Under water, a small motor hangs a propeller in a duct, and this flat part both carries the motor and screens the duct's upper mouth. The duct is 168 mm outside and 164 mm inside, its rim level with a tray that has three M5 threads on a 208 mm circle. The motor, 62 mm in diameter, stands on top with a 20 mm spigot and three M5 threads on a 42 mm circle, inside a sleeve of 67 mm outside diameter. The propeller clears the duct by 5 mm, and nothing larger may get in. Working thrust is 123 N up or down, with 1.7 N m of torque. 80 a year.

Everything here lies in one plane, so the part is laser-cut from 3 mm sheet in 316, with no bend.

Three arms, 18 mm wide, reach out to the tray's screws. Each takes 41 N. With the arm counted as free at the screw and the rings ignored, the moment at the sleeve is 41 × 70.5 = 2.9 N m over 27 mm³: 107 MPa.

Between the arms lie eight ring slots, 4 mm wide, parted by 2 mm bars. What passes them also passes the propeller's 5 mm gap. Thin ribs of 3 mm tie the bars halfway between the arms.

Inside 36 mm radius the sheet stays whole, as a seat for the motor and its sleeve. A 20.2 mm hole centres the spigot. The screw holes are 5.5 mm, and the motor's three are turned 60° from the arms.

CAD program (CadQuery, mm):

```python
"""Spider. Carries the motor on three arms; the rings between them screen the duct's upper mouth."""

from math import cos, radians, sin
import cadquery as cq

duct_d = 168
duct_t = 2
spider_t = 3
spider_r = 104
screen_slot = 4
screen_bar = 2
screen_rib = 3
spider_rings = 8
thruster_circle = 42


def polar(d, count, start=0):
    return [(d / 2 * cos(radians(start + k * 360 / count)), d / 2 * sin(radians(start + k * 360 / count))) for k in range(count)]


ribs = (
    cq.Workplane("XY")
    .polarArray(0, 0, 360, 3)
    .box(duct_d + 2, screen_rib, spider_t, centered=(True, True, False))
)
arm = cq.Workplane("XY").center(spider_r / 2, 0).slot2D(spider_r + 18, 18).extrude(spider_t)
holes = (
    cq.Workplane("XY")
    .circle(10.1)
    .pushPoints(polar(2 * spider_r, 3) + polar(thruster_circle, 3, 60))
    .circle(2.75)
    .extrude(spider_t)
)

spider = cq.Workplane("XY").circle(duct_d / 2 + 2).extrude(spider_t)
for k in range(spider_rings):
    r = duct_d / 2 - duct_t - k * (screen_slot + screen_bar)
    slot = cq.Workplane("XY").circle(r).circle(r - screen_slot).extrude(spider_t)
    spider = spider.cut(slot.cut(ribs))
for k in range(3):
    spider = spider.union(arm.rotate((0, 0, 0), (0, 0, 1), k * 120))
spider = spider.cut(holes)

result = spider
```
